One half of the body of a pool cleaner; a mirrored half closes it. Datum: s runs along a cartridge's axis from where it crosses the foot's vertical axis at 45°, v toward the handle, w out from the seam.

- Cartridge, 46 mm across, slides down the axis from the neck to a socket, 52 mm outside up to s = 21.
- Collar: 55 mm neck through the body's end at s = 276.3, 60 mm flange outside.
- Collar ears at (248, 37) and (256, −39), base lugs at (4, 46) and (62, −32.5). Each has a 3.8 mm hole and a cup 7.05 mm across, its floor at w = 1, flaring 10°.
- The base bears on a plane 12.3 mm above the crossing, falling 1.5° toward the hose.
- Foam float, 83 × 49 × 24 mm, near (50, 60).
- Mating half, mirrored but for its bosses: 3.8 mm screw holes at the ears and lugs and at (96, 76), (168, 76.5), (206, −50) and (108, −56). The last four have sockets in the seam, 7.4 mm across and 1.7 mm deep.
- 60 N passes from collar to base, shared by both halves.
- One-hand carry of 2 kg; must flood and drain.
- Sun and chlorine; 20,000 a year.

The half has to look finished, survive sun and hold four neighbours in line. Injection-moulded ASA does that with a 2.5 mm wall. Its walls, the window and the three gills that let water in and out are drafted, so that the mould opens square to the seam.

The handle's opening is 118 mm long and 34 mm high at its middle. Bosses 7 mm across with 2.8 mm pilots take eight 3.5 mm thread-forming screws from the other half. Four bosses end at w = 1, in the cups of the lugs and ears, so the same screws clamp base and collar. The other four stand 1.7 mm past the seam and locate the mating half.

Two rails at v = ±16.5 lead the cartridge to its socket. Their edges start 17.6 mm from the seam, which leaves about 0.75 mm to the 46 mm cartridge. A 20° ramp at the neck guides it on. Crossed ribs under the handle form the float's pocket.

The part in build123d (millimetres):

```python
"""Near shell."""

import math
from functools import cache
from build123d import *

AXIS_Z, TILT = 31, 45
WALL = 2.5
DRAFT, CORE_DRAFT = 1.0, 0.55
SHELL_FROM, SHELL_TO = -24, 286
BACK = [(-24, 78), (10, 87), (50, 93.5), (95, 96), (140, 93), (180, 85), (220, 69.5), (255, 48.5), (286, 24)]
CREASE = [(-24, 49.5, 19), (-10, 54, 21.5), (5, 64, 22.5), (32, 78, 22), (72, 85.5, 20), (130, 86.5, 17), (180, 78, 16),
          (220, 61.5, 18), (250, 40.5, 22), (274, 18.5, 25), (286, 11, 27.5)]
VALLEY = [(-24, 47.5, 19.5), (-10, 49, 22), (20, 45.5, 25), (55, 41.5, 21), (85, 38.5, 12), (110, 37, 5), (160, 33.5, 3),
          (205, 32, 4.5), (235, 29.5, 12.5), (258, 22.5, 21), (274, 15, 27), (286, 8, 29)]
CHEEK = [(-24, 45, 20), (-10, 44.5, 24), (15, 32, 32), (45, 19, 37), (85, 8, 38), (140, 1, 35.5), (200, 0, 33), (286, 0, 30.5)]
KEEL = [(-24, -5), (10, -28), (50, -44), (90, -62), (130, -76), (175, -75), (220, -64), (255, -57), (286, -52)]
SHOULDER = [(-24, 0.25), (20, 0.54), (60, 0.44), (120, 0.33), (200, 0.32), (286, 0.32)]  # the share of the wing's depth that stays full
FEATHERS = [
    ([(24, -16), (59, -47), (95, -72.5), (125, -86.5), (166, -96.5)],
     [(89, 4, 36), (96, -14, 33), (107, -35, 27), (126, -59, 19), (148, -81, 10), (159, -96, 0)]),
    ([(96, -56), (125, -72), (150, -81), (170, -86.5), (188, -88), (204, -86)],
     [(132, 2, 35), (138, -17, 32), (148, -38, 26), (165, -60, 18), (185, -78.5, 9), (197, -87, 0)]),
    ([(132, -62), (186, -77), (208, -80.5), (226, -79), (243, -74)],
     [(164, 2, 34), (173, -18, 31), (185, -37, 25), (203, -56, 17), (222, -68.5, 9), (236, -76, 0)]),
    ([(168, -58), (222, -67), (245, -67.5), (265, -63.5), (278, -58.5), (287, -52)],
     [(197, 2, 33), (207, -16, 30), (219, -30, 26), (235, -42, 20), (255, -49.5, 14), (283, -52.5, 1)]),
]
QUILL_RISE, QUILL_SINK, QUILL_R = 3.6, 0.6, 1.0
QUILL_LEANS = [10, 10, 14, 25, 35, 35, 35, 35]
BROW, BROW_LEAN = [(0, 105), (-5, 83), (-8, 70), (-12, 59), (-17, 49), (-24, 42)], 8
NECK_S = 276.3
NAPE = [(290, -64), (283, -54), (279, -47), (276.5, -39), *((NECK_S, v) for v in (-32, -25, -10, 20, 60))]
CHIN = [(50, 16, 37), (34, 22.5, 35), (19, 29, 33), (4, 36.5, 29), (-7, 42.5, 25), (-14, 48, 22), (-19, 56, 20)]  # the beak's overhang
CHIN_LEAN, CHIN_X, CHIN_W, CHIN_SWEEP = 20, -47, 15, 20
SOLE_Z, SOLE_SLOPE = 43.3, 1.5
GRIP = [(107, 50), (120, 58.5), (140, 65.5), (160, 67.5), (180, 65), (200, 58), (213, 50), (219, 42), (217.5, 35.5), (211, 32),
        (200, 31.5), (170, 32.5), (140, 34), (110, 36), (103, 38), (101, 42.5)]
GRIP_LEAN, GRIP_R, END_R = 2, 3, 1
EYE = [(6, 31, 30), (19, 26, 33), (36, 20, 36), (54, 14.5, 37), (64, 11.5, 37), (67, 7.5, 37), (64, 2, 36), (56, -3.5, 34),
       (46, -5, 32), (35, -3, 31), (24, 3, 30), (14, 11.5, 29), (5.5, 21, 28), (3.5, 27, 28)]
EYE_LEANS = [12, 12, 12, 12, 8, 8, 16, 34, 45, 48, 45, 36, 20, 12]  # its lower edge is a scoop
EYE_FOOT_W, EYE_TIP_W, EYE_TIP_S = 24.9, 22.5, 13  # the eye goes deeper at its front, where the skirt tucks in
GILLS = [[(198, -0.5), (211, -6.5), (217, -0.5)],
         [(217, -8), (221.5, -10.5), (232, -0.5), (225, -0.5)],
         [(227, -12), (231.5, -14.5), (247.5, -0.5), (240.5, -0.5)]]
GILL_BEVEL, GILL_BEVEL_FOOT, GILL_BEVEL_TILT = 35, (217, 0, 31.3), (6.5, 1.5)  # the plane under the skin from which their rims flare
FRONT_LUG, REAR_LUG = (4, 46), (62, -32.5)
EARS = [(248, 37), (256, -39)]
SCREWS = [(*FRONT_LUG, 23), (*REAR_LUG, 17.5), (96, 76, 14), (168, 76.5, 12), (*EARS[0], 17), (*EARS[1], 15), (206, -50, 14), (108, -56, 18.5)]
BOSS_D, BOSS_PROUD, PILOT_D = 7, 1.7, 2.8
WELL_D, WELL_BOSS_D, CLEARANCE_D = 7.4, 10.6, 3.8
RIB_T, RIB_H = 1.1, 40
CLAMPED = [FRONT_LUG, REAR_LUG, *EARS]
LUG_T = 4.4
CUP_FLOOR = 2
RAILS = [(16.5, 58), (-16.5, 40)]
RAIL_W, RAIL_TO, RAIL_RAMP = 17.6, 240, 20
CASSETTE_WAY_D = 50
FLOAT_AT = (50, 60)
FLOAT_OUTLINE = [(-46, 0), (-28, -23), (20, -23), (36, 12), (36, 26), (-8, 22), (-46, 9)]
FLOAT_T = 24
FLOAT_R = 5
FLOAT_RIBS_S, FLOAT_STOPS = (30, 56), [(1, 63), (81, 55)]
POCKET_PLAY = 0.2
SOCKET_D = 52
SOCKET_TO = 21
CHAMBER_D = 46
COLLAR_FROM = 263
COLLAR_NECK_D = 55
SHELL = Location(Plane((0, 0, AXIS_Z), x_dir=Vector(1, 0, 0).rotate(Axis.Y, -TILT), z_dir=(0, -1, 0)))


def slope(degrees):
    return math.tan(math.radians(degrees))


def in_shell(x, z):
    """(s, v) of a point of the product's centre plane."""
    p = (SHELL.inverse() * Pos(x, 0, z)).position
    return p.X, p.Y


def along(line, s):
    """The point at s of the natural spline through a character line."""
    xs = [p[0] for p in line]
    h = [b - a for a, b in zip(xs, xs[1:])]
    k = max(0, min(len(h) - 1, sum(x <= s for x in xs) - 1))
    a, b, point = xs[k + 1] - s, s - xs[k], [s]
    for ys in list(zip(*line))[1:]:
        rate, m = [(q - p) / d for p, q, d in zip(ys, ys[1:], h)], [0.0] * len(xs)
        for i in list(range(1, len(h))) * 20:
            m[i] = (6 * (rate[i] - rate[i - 1]) - h[i - 1] * m[i - 1] - h[i] * m[i + 1]) / (2 * (h[i - 1] + h[i]))
        point.append((m[k] * a * (a * a - h[k] ** 2) / 6 + m[k + 1] * b * (b * b - h[k] ** 2) / 6 + ys[k] * a + ys[k + 1] * b) / h[k])
    return Vector(*point)


def inset(line, s, wall):
    """How far a slanting line moves across the shell to leave this wall."""
    return wall * (along(line, s + 0.5) - along(line, s - 0.5)).length


def ease(x, start, end):
    t = min(max((x - start) / (end - start), 0), 1)
    return t * t * (3 - 2 * t)


def stations(start, end, step):
    count = round((end - start) / step)
    return [start + (end - start) * k / count for k in range(count + 1)]


def bow(a, b, way, full=1.0):
    """Bezier poles of the arc that leaves a along way and ends in b; below full it flattens toward its chord."""
    chord = b - a
    reach = chord.length / (3 * math.cos(math.radians(way.get_angle(chord)) / 2) ** 2)
    back = way - chord.normalized() * 2 * way.dot(chord.normalized())
    return [a, a + way * reach * full, (b + back * reach) * full + (b - chord / 3) * (1 - full), b]


def on_curve(poles, *shares):
    for t in shares:
        poles = [a * (1 - t) + b * t for a, b in zip(poles, poles[1:])]
    return poles[0]


def trimmed(poles, a, b):
    return [on_curve(poles, *shares) for shares in ((a, a, a), (a, a, b), (a, b, b), (b, b, b))]


def blend(a, b):
    """The curve that joins the end of a to the start of b without a kink."""
    reach = (b[0] - a[3]).length / 3
    return [a[3], a[3] + (a[3] - a[2]).normalized() * reach, b[0] - (b[1] - b[0]).normalized() * reach, b[0]]


def flank(s, edge, wall, below):
    """The wing's section, from the widest line down to a rounded trailing edge just past the seam."""
    crest = along(CHEEK, s) - Vector(0, 0, wall)
    foot = along(edge, s) + Vector(0, inset(edge, s, wall), -below)
    shoulder = (crest.Y - foot.Y) * along(SHOULDER, s).Y
    return [crest, crest - Vector(0, shoulder, 0), Vector(s, foot.Y + 0.5, 0.42 * (crest.Z + wall) - 0.9 * wall), foot]


def trunk_section(s, wall, below=1.5):
    """Half a section: the handle's back, its crease and cheek, the valley, the tube and the wing."""
    gable = 0.25 + 0.75 * ease(s, SHELL_FROM, 90)
    back, crease, valley = along(BACK, s), along(CREASE, s), along(VALLEY, s)
    hood, tube = bow(back, crease, Vector(0, 0, 1), gable), bow(along(CHEEK, s), valley, Vector(0, 1, 0))
    out = [Vector(0, d.Z, -d.Y).normalized() for d in (hood[3] - hood[2], valley - crease, tube[2] - tube[3])]
    back -= Vector(0, inset(BACK, s, wall) * (1.5 - gable / 2), below)
    crease -= (out[0] + out[1]) * wall / (1 + out[0].dot(out[1]))
    valley -= (out[1] + out[2]) * wall / (1 + max(out[1].dot(out[2]), 0.2))
    wing, soft = flank(s, KEEL, wall, below), 0.35 - 0.3 * ease(s, 20, 130)
    blunt = 0.07 - 0.06 * ease(s, SHELL_FROM, 30) * (1 - ease(s, 240, SHELL_TO))
    hood = trimmed(bow(back, crease, Vector(0, 0, 1), gable), 0, 1 - blunt)
    facet = trimmed([crease + (valley - crease) * k / 3 for k in range(4)], blunt / 2, 1 - soft)
    tube = trimmed(bow(wing[0], valley, Vector(0, 1, 0))[::-1], soft, 1)
    curves = [hood, blend(hood, facet), facet, blend(facet, tube), tube, wing]
    return Wire([*(Edge.make_bezier(*poles) for poles in curves), Edge.make_line(wing[3], back)])


def vane_section(s, edge, quill, wall, below):
    """A feather's section: the wing's, which dips into the trunk at the root and rises toward the quill."""
    wing, points = flank(s, edge, wall, below), []
    for t in stations(0.1, 1, 0.11):
        p = on_curve(wing, t, t, t)
        ahead = along([(-v, x) for x, v, _ in quill], min(max(-p.Y, -quill[0][1]), -quill[-2][1])).Y - s
        rise = QUILL_RISE * ease(-p.Y, 2, 42) * (1 - ease(ahead, -25, 55)) - QUILL_SINK
        points.append(p + Vector(0, 0, rise * (1 - t ** 4)))
    heel = Vector(s, points[0].Y, -below)
    return Wire([Edge.make_spline(points, parameters=list(range(len(points)))), Edge.make_line(points[-1], heel), Edge.make_line(heel, points[0])])


def fence(line, shift, lean, corners=(), levels=(-6, 44)):
    """A drafted cutter: its wall lies shift to the left of a smooth line and leans left as it rises. Corners close an open line."""
    points = [Vector(*p) for p in line]
    flat = [Vector(p.X, p.Y) for p in points]
    runs = [b - a for a, b in zip(flat, flat[1:] + ([] if corners else flat[:1]))]
    lengths = [sum(run.length for run in runs[:k]) for k in range(len(runs) + 1)]
    ways = [run.normalized() for run in runs]
    ways = [ways[0], *ways, ways[-1]] if corners else [ways[-1], *ways]
    lefts = [Vector(0, 0, 1).cross(a + b).normalized() for a, b in zip(ways, ways[1:])]
    leans, wires = lean if isinstance(lean, list) else [lean] * len(line), []
    for w in levels:
        rim = [Vector(p.X, p.Y, w) + left * (shift + (w - p.Z) * slope(a)) for p, left, a in zip(points, lefts, leans)]
        rest = Wire.make_polygon([rim[-1], *(Vector(*c, w) for c in corners), rim[0]], close=False).edges() if corners else []
        wires.append(Wire([Edge.make_spline(rim, periodic=not corners, parameters=lengths), *rest]))
    if corners:
        return Solid.make_loft(wires, ruled=True)
    # a closed wall is ruled from point to point, so that it keeps its draft all round
    return Solid(Shell([Face.make_surface_from_curves(*(wire.edge() for wire in wires)), *map(Face, wires)]))


def feather(number, wall):
    edge, quill = FEATHERS[number]
    tip = Vector(quill[-1])
    past = tip + (tip - Vector(quill[-2][:2])).normalized() * 15
    line = [tuple(past), *quill[::-1], (quill[0][0] - 8, 45, quill[0][2])]
    with BuildPart() as vane:
        add(Solid.make_loft([vane_section(s, edge, quill, wall, 0.8 + 0.1 * number) for s in stations(edge[0][0], edge[-1][0], 8)]))
        add(fence(line, 1.1 * wall, QUILL_LEANS, [(0, 60), (0, -130), (past.X, -130)]), mode=Mode.INTERSECT)
        if not wall:
            fillet(vane.edges().sort_by_distance(quill[2])[0], QUILL_R)
    return vane.part


def chin(wall):
    """The cutter that tucks the skirt in under the beak."""
    skirt = Plane((*in_shell(CHIN_X, SOLE_Z), CHIN_W - 1.1 * wall), z_dir=Vector(0, 0, 1).rotate(Axis((0, 0, 0), (1, 1, 0)), -CHIN_SWEEP))
    with BuildPart() as cutter:
        add(fence(CHIN, -wall, -CHIN_LEAN, [(-50, CHIN[-1][1]), (-50, -30), (CHIN[0][0], -30)], levels=(8, 44)))
        split(bisect_by=skirt, keep=Keep.TOP)
    return cutter.part


def rim_of(body, point):
    """The edges along which the cut face at this point meets the skin."""
    face = body.faces().sort_by_distance(point)[0]
    return [e for e in face.edges() if e.center().Z > 1 and e.bounding_box().size.Z < 0.97 * e.length]


def sole(wall):
    """The cutter that levels the shell's underside."""
    line = [in_shell(x, SOLE_Z - x * slope(SOLE_SLOPE)) for x in (-80, 130)]
    return fence(line, wall, DRAFT, [in_shell(130, -30), in_shell(-80, -30)])


@cache
def shell_body(wall):
    """Half of the shell as a solid, reaching a little past the seam; with a wall, the room inside it."""
    with BuildPart() as body:
        add(Solid.make_loft([trunk_section(s, wall) for s in stations(SHELL_FROM, SHELL_TO, 10)]))
        add(fence(BROW, wall, BROW_LEAN, [(-60, BROW[-1][1]), (-60, BROW[0][1])]), mode=Mode.SUBTRACT)
        add(fence(NAPE, wall, DRAFT, [(310, NAPE[-1][1]), (310, NAPE[0][1])]), mode=Mode.SUBTRACT)
        add(fence(GRIP, wall, GRIP_LEAN), mode=Mode.SUBTRACT)
        if not wall:
            fillet(rim_of(body.part, (*GRIP[3], 2)), GRIP_R)
            fillet(rim_of(body.part, (NECK_S, 0, 5)), END_R)
            fillet(rim_of(body.part, (*BROW[2], 2)), END_R)
        add(chin(wall), mode=Mode.SUBTRACT)
        for number in range(len(FEATHERS)):
            add(feather(number, wall))
        add(sole(wall), mode=Mode.SUBTRACT)
    return body.part


def rib(start, end, w=0):
    """A drafted rib from the skin down to w."""
    a, b = Vector(start), Vector(end)
    with BuildPart() as web:
        with BuildSketch(Plane((a + b) / 2 + Vector(0, 0, w), x_dir=b - a, z_dir=(0, 0, 1))):
            Rectangle((b - a).length, RIB_T)
        extrude(amount=RIB_H - w, taper=-CORE_DRAFT)
    return web.part


def pocket(outline, depth, radius=0):
    """The drafted room for one half of what lies between the shells."""
    with BuildPart() as room:
        with BuildSketch(Plane.XY.offset(depth)):
            plan = Polygon(*outline, align=None)
            if radius:
                fillet(plan.vertices(), radius)
        extrude(amount=-depth - 3, taper=-DRAFT)
    return room.part


def round_seat(d, start, end):
    with BuildPart() as seat:
        with BuildSketch(Plane.YZ.offset(start)):
            Circle(d / 2)
        extrude(amount=end - start)
    return seat.part


@cache
def shell_ribs():
    """The rails along the cassette's way, and the float's pocket."""
    with BuildPart() as rails:
        for v, start in RAILS:
            add(rib((start, v), (COLLAR_FROM, v), RAIL_W))
        with BuildSketch(Plane.XZ), Locations((RAIL_TO, RAIL_W)):
            Polygon((0, 0), (40, 0), (40, 40 * slope(RAIL_RAMP)), align=None)
        extrude(amount=CHAMBER_D, both=True, mode=Mode.SUBTRACT)
    with BuildPart() as cage:
        for across in FLOAT_RIBS_S:
            add(rib((across, 31), (across, 95)))
        for s, v in FLOAT_STOPS:
            add(rib((s - 7, v), (s + 7, v)))
        add(pocket([(FLOAT_AT[0] + a, FLOAT_AT[1] + b) for a, b in FLOAT_OUTLINE], FLOAT_T / 2, FLOAT_R), mode=Mode.SUBTRACT)
    return [rails.part, cage.part]


def post(s, v, d, start, end, draft):
    """A round boss or hole along w, d across at its start."""
    with BuildPart() as pin:
        with BuildSketch(Plane.XY.offset(start)):
            with Locations((s, v)):
                Circle(d / 2)
        extrude(amount=end - start, taper=-draft)
    return pin.part


@cache
def shell_windows():
    """The eye and the three bevelled gills, through which the shell floods and drains."""
    with BuildPart() as eye:
        add(fence(EYE, 0, EYE_LEANS, levels=(EYE_TIP_W, 44)))
        with BuildSketch(Plane.XZ), Locations((EYE_TIP_S, EYE_FOOT_W)):
            Polygon((0, 0), (-2, -5), (60, -5), (60, 0), align=None)
        extrude(amount=40, both=True, mode=Mode.SUBTRACT)
    windows = [eye.part]
    for gill in GILLS:
        with BuildPart() as slot:
            with BuildSketch(Plane.XY.offset(34)):
                plan = fillet(Polygon(*gill, align=None).vertices(), 0.6)
            extrude(amount=-9, taper=2)
            with BuildSketch(Pos(GILL_BEVEL_FOOT) * Rot(*GILL_BEVEL_TILT, 0)):
                add(plan.moved(Pos(-GILL_BEVEL_FOOT[0], 0)))
                offset(amount=-0.3)
            extrude(amount=3, taper=-GILL_BEVEL)
        windows.append(slot.part)
    return windows


@cache
def shell_notches():
    """Openings in the seam for the collar, and for the base's socket and lugs."""
    notches = [round_seat(COLLAR_NECK_D + POCKET_PLAY, NECK_S - WALL - 1.5, NECK_S + 1), round_seat(SOCKET_D + 2 * POCKET_PLAY, -14, SOCKET_TO + 0.5),
               round_seat(CASSETTE_WAY_D, SOCKET_TO, 49)]
    for start, end in ((-42, -20), (56, 78)):
        corners = [in_shell(x, z) for x, z in ((start, SOLE_Z - 6), (end, SOLE_Z - 6), (end, SOLE_Z + 5), (start, SOLE_Z + 5))]
        notches.append(pocket(corners, LUG_T / 2 + POCKET_PLAY))
    return notches


@cache
def shell_features(far):
    """What stands inside a half, what is sunk into it from outside, and what is cored from the seam."""
    inside, outside, cored = [*shell_ribs()], [*shell_windows()], [*shell_notches()]
    for s, v, depth in SCREWS:
        clamps = (s, v) in CLAMPED
        if far:
            inside.append(post(s, v, WELL_BOSS_D, CUP_FLOOR / 2 if clamps else 0, RIB_H, CORE_DRAFT))
            outside.append(post(s, v, WELL_D, BOSS_PROUD + WALL, RIB_H, CORE_DRAFT))
            cored.append(post(s, v, CLEARANCE_D, -1, BOSS_PROUD + WALL, 0))
            if not clamps:
                cored.append(post(s, v, BOSS_D + 2 * POCKET_PLAY, -1, BOSS_PROUD, 0))
        else:
            inside.append(post(s, v, BOSS_D, CUP_FLOOR / 2 if clamps else -BOSS_PROUD, RIB_H, CORE_DRAFT))
            cored.append(post(s, v, PILOT_D, -BOSS_PROUD, depth, -CORE_DRAFT))
    return inside, outside, cored


@cache
def shell_room(far):
    with BuildPart() as room:
        add(shell_body(WALL))
        add(shell_features(far)[0], mode=Mode.SUBTRACT)
    return room.part


def spigots():
    """The ends of the near half's bosses, which stand past the seam and locate the far half."""
    with BuildPart() as ends:
        for s, v, _ in SCREWS:
            if (s, v) not in CLAMPED:
                add(post(s, v, BOSS_D, -BOSS_PROUD, 0, CORE_DRAFT))
        chamfer(ends.edges().group_by(Axis.Z)[0], 0.4)
    return ends.part


far = False

_, outside, cored = shell_features(far)
with BuildPart() as half:
    add(shell_body(0))
    split(bisect_by=Plane.XY, keep=Keep.TOP)
    add(shell_room(far), mode=Mode.SUBTRACT)
    if not far:
        add(spigots())
    add(outside, mode=Mode.SUBTRACT)
    add(cored, mode=Mode.SUBTRACT)

result = half.part
```
